Needed: the joint between a trolley's push rod and the pin on which the rod swings over from one side to the other. Datum: the pin's axis.

- Pin: journal 15.94 mm in diameter and 27 mm long, with a fixed collar at one end. The joint runs between two nylon washers, 30 mm across and 3 mm thick. A sprung nut must be able to press on this stack before it meets the journal's end.
- Rod: aluminium tube, 14 mm outside, square to the pin. It must not pull out or turn.
- A fixed 10 mm stop pin stands 39.6 mm from the axis and ends the swing on both sides.
- A hand may push with 150 N, 370 mm from the axis, in any direction.
- Used in all weathers.
- Quantity: one per trolley, 12 a year.

Washers and journal fix the width: 27 − 2 x 3 = 21 mm would just fill it, so I make the eye 22 mm wide and the nut always has 1 mm to press on. The head is 30 mm round, like the washers, with a reamed 16 mm bore.

Pushed sideways, 150 x 370 = 55.5 N m bends the eye across its bore. There, 14 mm of metal by 22 mm gives 1,129 mm³ and 49 MPa, well within 6061.

The shank is 22 mm square and ends 60 mm from the axis. Its flat sides meet the stop pin. The rod's socket is 28 mm deep, twice the tube's diameter, and 14.25 mm wide, which leaves a thin gap for adhesive. A 4 mm cross hole takes a pin, so the rod stays in even if the bond fails.

Radii of 8 mm join head and shank. It is milled from plate and anodised.

CAD program (build123d, mm):

```python
"""Rod eye. About its pivot, the socket along +y."""

from build123d import *

PX = (1, 0, 0)
PY = (0, 1, 0)
DOWN = (Align.CENTER, Align.CENTER, Align.MAX)
EYE_D = 30
EYE_W = 22
EYE_L = 60
EYE_BORE = 16
EYE_SOCKET = 28
EYE_SOCKET_D = 14.25
EYE_PIN = 4


def facing(point, out, x_dir=None):
    return Plane(point, x_dir=x_dir, z_dir=out).location


def drill(out, points, d, depth):
    """Holes that enter at points, in a face that looks along out."""
    with Locations(*[facing(p, out) for p in points]):
        Cylinder(d / 2, depth, align=DOWN, mode=Mode.SUBTRACT)


with BuildPart() as eye:
    with BuildSketch(Plane.YZ) as outline:
        Circle(EYE_D / 2)
        Rectangle(EYE_L, EYE_W, align=(Align.MIN, Align.CENTER))
        fillet(outline.vertices().filter_by(lambda v: 0 < v.X < EYE_D / 2), 8)
    extrude(amount=EYE_W / 2, both=True)
    drill(PX, [(EYE_W / 2, 0, 0)], EYE_BORE, EYE_W)
    drill(PY, [(0, EYE_L, 0)], EYE_SOCKET_D, EYE_SOCKET)
    drill(PX, [(EYE_W / 2, EYE_L - EYE_SOCKET / 2, 0)], EYE_PIN, EYE_W)

result = eye.part
```
